Sheets of this shape, stacked 70 mm long, form the stator of a servo motor with twelve coils round an eight-pole rotor. All radii and diameters are about the motor's axis.

- The field alternates at 200 Hz; each tooth carries 1.0 mWb at its peak.
- The rotor is 76.5 mm across and needs at least 0.6 mm of air all round.
- The stack is glued into a 120 mm bore. A 4 mm pin, reaching in to 57.8 mm radius, clocks it.
- Each tooth carries 19 turns of wire 1.4 mm over the enamel, in layers of up to seven turns at 1.45 mm pitch, inside a slot lining of 0.5 mm.
- A winding needle 2.8 mm wide passes through each lined slot opening.
- The need is 140 a motor, 840,000 a year.

Losses at 200 Hz call for thin insulated sheet: M400-50A, 0.5 mm, so 140 sheets make 70 mm. At 840,000 a year a progressive die is the only sensible tool.

The teeth are 11 mm wide: 0.001/(0.011 x 0.070) = 1.3 T, below saturation. Behind the middle of a slot the yoke is 5 mm deep. It is fullest when the teeth on either side carry 0.87 of their peak in opposite senses and the third tooth none: two thirds of that flux, 0.577 mWb, then passes straight between the two. 0.000577/(0.005 x 0.070) = 1.65 T, which is at the knee of this steel's curve. The yoke deepens toward the teeth, and 3 mm to either side it is below 1.5 T, so this short neck takes little of the magnets' force.

Measured along the tooth, the slot runs from 40.3 to 53.1 mm from the axis. That 12.8 mm holds a layer of seven turns, their crossing and the lining. The opening is 4.6 mm; two lining walls with 0.05 mm of play each leave 3.5 mm for the needle. A wider opening would only add cogging.

The 78 mm bore leaves 0.75 mm to the rotor. The outside is 119.94 mm, which leaves room for glue. One notch, 4.1 mm wide with its floor at 57.8 mm radius, takes the pin. It sits behind a tooth, where the flux divides and the yoke is least loaded.

CAD program (FreeCAD, mm):

```python
"""Lamination."""

import math
import FreeCAD as App
import Part
from FreeCAD import Vector

BOND_GAP = 0.06             # glued round seats
STATOR_D = 120
SLOTS = 12
SHEET_T = 0.5
STATOR_BORE, TOOTH_W, SHOE_Y, YOKE_Y, SLOT_R, SHOE_R = 78, 11, 40.3, 53.1, 0.5, 0.3
SLOT_OPENING = 4.6          # 3.5 between the liner's lips, for a winding needle 2.8 wide
NOTCH_W, NOTCH_Y = 4.1, 57.8

ORIGIN, Z = Vector(0, 0, 0), Vector(0, 0, 1)


def tan(degrees):
    return math.tan(math.radians(degrees))


def polar(radius, degrees):
    return radius * math.cos(math.radians(degrees)), radius * math.sin(math.radians(degrees))


def outline(*corners):
    """A closed outline through (x, y) or (x, y, corner radius)."""
    points, pieces = [Vector(c[0], c[1], 0) for c in corners], []
    for k, (x, y, *radius) in enumerate(corners):
        point = points[k]
        if radius:
            r = radius[0]
            come = (point - points[k - 1]).normalize()
            go = (points[(k + 1) % len(points)] - point).normalize()
            half = come.getAngle(go) / 2
            back = r * math.tan(half)
            middle = point + (go - come).normalize() * (r / math.cos(half) - r)
            pieces.append((point - come * back, middle, point + go * back))
        else:
            pieces.append((point,))
    edges = []
    for k, piece in enumerate(pieces):
        edges.append(Part.LineSegment(pieces[k - 1][-1], piece[0]).toShape())
        if len(piece) == 3:
            edges.append(Part.Arc(*piece).toShape())
    return Part.Face(Part.Wire(edges))


def beside(x, y, *rest):
    """The same point of a tooth on the facing side of the next tooth."""
    radius, angle = math.hypot(x, y), math.degrees(math.atan2(y, x))
    return (*polar(radius, 180 - 360 / SLOTS - angle), *rest)


def lip(radius):
    """A point on the side of the slot's opening, radius along the slot's middle."""
    place = App.Rotation(Z, -180 / SLOTS).multVec(Vector(-SLOT_OPENING / 2, radius, 0))
    return place.x, place.y


def shoe_tip():
    x, y = lip(SHOE_Y)
    return x + (SHOE_Y - y) * tan(180 / SLOTS), SHOE_Y, SHOE_R


def slot_corners():
    """The slot beside the upright tooth, with its opening run on into the bore."""
    side = [lip(STATOR_BORE / 2 - 2), shoe_tip(), (TOOTH_W / 2, SHOE_Y, SLOT_R), (TOOTH_W / 2, YOKE_Y, SLOT_R)]
    return side + [(YOKE_Y * tan(180 / SLOTS), YOKE_Y, SLOT_R)] + [beside(*c) for c in side[::-1]]


def notch_corners():
    """The keyway for the stator pin, behind the upright tooth."""
    side = [(NOTCH_W / 2, NOTCH_Y, 0.3), (NOTCH_W / 2, STATOR_D / 2 + 0.5, 0.3)]
    return side + [(-x, y, r) for x, y, r in side[::-1]]


slot = outline(*slot_corners()).extrude(Z * SHEET_T)
notch = outline(*notch_corners()).extrude(Z * SHEET_T)

# The seams of the round faces are turned into the notch and a slot, which cut them away
sheet = Part.makeCylinder((STATOR_D - BOND_GAP) / 2, SHEET_T).rotated(ORIGIN, Z, 90)
bore = Part.makeCylinder(STATOR_BORE / 2, SHEET_T).rotated(ORIGIN, Z, 90 - 180 / SLOTS)
sheet = sheet.cut(notch).cut(bore)
sheet = sheet.cut([slot.rotated(ORIGIN, Z, k * 360 / SLOTS) for k in range(SLOTS)])

result = sheet
Part.show(result)
```
